This shaft takes torque across a pool cleaner to a wheel that must run forward or backward. Its outer end is shifted sideways between two gear rings in that wheel. Positions run outward from the floor of the drive socket.

- Drive socket: ten grooves for module 1 teeth, 13.1 mm across, 11 mm deep. The shaft rocks in it by up to 1.7°.
- Wall hole, 14.8 mm high: 123 to 128 mm.
- Self-aligning bearing, bore 12.7 mm, in a moving carrier: 134.1 to 146.1 mm. It is slid on from the outer end.
- Gear rings, module 1: from 153.8 to 173.6 mm. One has 155 inward teeth, with the shaft 72.5 mm from the wheel's axis. The other has 126 outward teeth, with the shaft at 68 mm.
- The shaft must not wander along its axis.
- Peak torque 0.43 N·m, about 194 rpm, in pool water.
- It must run straight over its whole length. Yearly need: 40,000.

A bent shaft would lose tooth depth once a turn, so straightness decides the shape. I mould it in PBT-GF30, which is stiff and takes up little water.

A solid bar nearly 13 mm thick would cool unevenly and bow. The middle is therefore a lattice: pockets from both sides leave a 2 mm web, struts of about 1.4 mm and a rail along each edge. Each end is cored 31 mm deep with a 4.8 mm pin, which leaves about 1.6 mm under the tooth roots.

Both ends carry the same ten teeth, 12.6 mm over the tips, so the bearing passes over them to its 12.7 mm seat. A 15.6 mm collar on the bearing's inner side stops the shaft from moving outward, and the socket's floor stops it inward. The shaft is 161.8 mm long, and bevelled tooth ends help it into socket and rings.

The part in FreeCAD (millimetres):

```python
"""Left shaft. Latticed, so that it cools straight.
z = 0 is its inner end, 0.5 mm outward from the drive socket's floor, and z runs outward."""

import math
import FreeCAD as App
import Part
from FreeCAD import Vector

DRAFT = 0.6
SLOPE = math.tan(math.radians(DRAFT))
RING_MODULE = 1
PINION_T = 10
GEAR_X = -41.3
SHAFT_D = 12.7
SHAFT_BEARING_W = 12
SHAFT_END_X = 123
COLLAR_D = 15.6
COLLAR_W = 1.5
PRESS = 0.09  # the bearing's seat is half of this larger in diameter than the bearing's bore
SLIDE_X = 100.8


def polar(radius, angle):
    return Vector(radius * math.cos(math.radians(angle)), radius * math.sin(math.radians(angle)), 0)


def drafted(points, start, end):
    """A pocket along y that has the convex outline's size at start, its mouth, and narrows toward end."""
    inset = abs(end - start) * SLOPE
    mouth = [Vector(x, start, z) for x, z in points]
    floor = []
    for i, (x, z) in enumerate(points):
        before = (mouth[i] - mouth[i - 1]).normalize()
        after = (mouth[(i + 1) % len(mouth)] - mouth[i]).normalize()
        floor.append(Vector(x, end, z) + (after - before) * (inset / before.cross(after).Length))
    return Part.makeLoft([Part.makePolygon(p + p[:1]) for p in (mouth, floor)], True, True)


def teeth(count, module, tip, root, thicker):
    """The outline of an involute gear of 20 degrees, a tooth on +x. tip and root in modules."""
    pitch = count * module / 2
    base = pitch * math.cos(math.radians(20))
    top, foot = pitch + tip * module, pitch - root * module

    def involute(radius):
        angle = math.acos(min(base / radius, 1))
        return math.tan(angle) - angle

    def half(radius):
        return math.degrees((math.pi * module / 2 + thicker) / 2 / pitch + involute(pitch) - involute(radius))

    edges = []
    for k in range(count):
        middle = 360 * k / count
        rise, fall = ([polar(radius, middle + way * half(radius)) for radius in (foot, base, (base + top) / 2, top)] for way in (-1, 1))
        edges += [
            Part.LineSegment(rise[0], rise[1]).toShape(),
            Part.Arc(rise[1], rise[2], rise[3]).toShape(),
            Part.LineSegment(rise[3], fall[3]).toShape(),
            Part.Arc(fall[3], fall[2], fall[1]).toShape(),
            Part.LineSegment(fall[1], fall[0]).toShape(),
            Part.LineSegment(fall[0], polar(foot, middle + 360 / count - half(foot))).toShape(),
        ]
    return Part.Face(Part.Wire(edges))


PINION = (PINION_T, RING_MODULE, 1.3, 1, 0.2)  # shifted by 0.3: 1.9 deep in either ring, at a contact ratio of 1.42

LEFT_SHAFT_X, LEFT_FLUTES = GEAR_X + 2.5, (13, 15.5)
LEFT_SHAFT_L = SHAFT_END_X - LEFT_SHAFT_X
LEFT_COLLAR_Z = SLIDE_X - SHAFT_BEARING_W / 2 - COLLAR_W - LEFT_SHAFT_X

core, cells, pitch = 31, 7, 13.6
first = (LEFT_SHAFT_L - (cells - 1) * pitch) / 2

# Pinion teeth over the first and last millimetres, chamfered at both ends
envelope = Part.makeCylinder(6.6, LEFT_SHAFT_L)
envelope = envelope.makeChamfer(1.4, [e for e in envelope.Edges if isinstance(e.Curve, Part.Circle)])
shaft = teeth(*PINION).extrude(Vector(0, 0, LEFT_SHAFT_L)).common(envelope)

journal = Part.makeCylinder((SHAFT_D + PRESS / 2) / 2, LEFT_SHAFT_L - sum(LEFT_FLUTES), Vector(0, 0, LEFT_FLUTES[0]))
# Keeps a shaft from walking through its bearings
collar = Part.makeCylinder(COLLAR_D / 2, COLLAR_W, Vector(0, 0, LEFT_COLLAR_Z))
shaft = shaft.fuse(journal).fuse(collar).removeSplitter()

# Cored from both ends
for z, way in ((0, 1), (LEFT_SHAFT_L, -1)):
    shaft = shaft.cut(Part.makeCone(2.4, 2.4 - core * SLOPE, core, Vector(0, 0, z), Vector(0, 0, way)))

diamonds = [((0, z - 5.6), (3.5, z), (0, z + 5.6), (-3.5, z)) for z in (first + k * pitch for k in range(cells))]
gussets = [((side * 0.9, z), (side * 4.5, z - 5.6), (side * 4.5, z + 5.6)) for z in (first + (k + 0.5) * pitch for k in range(cells - 1)) for side in (1, -1)]
gussets += [((side * 0.9, z), (side * 4.5, z), (side * 4.5, z + way * 5.6)) for z, way in ((first - pitch / 2, 1), (LEFT_SHAFT_L - first + pitch / 2, -1)) for side in (1, -1)]
shaft = shaft.cut([drafted(cell, way * 7, way * 1) for cell in diamonds + gussets for way in (1, -1)])

result = shaft.removeSplitter()
Part.show(result)
```
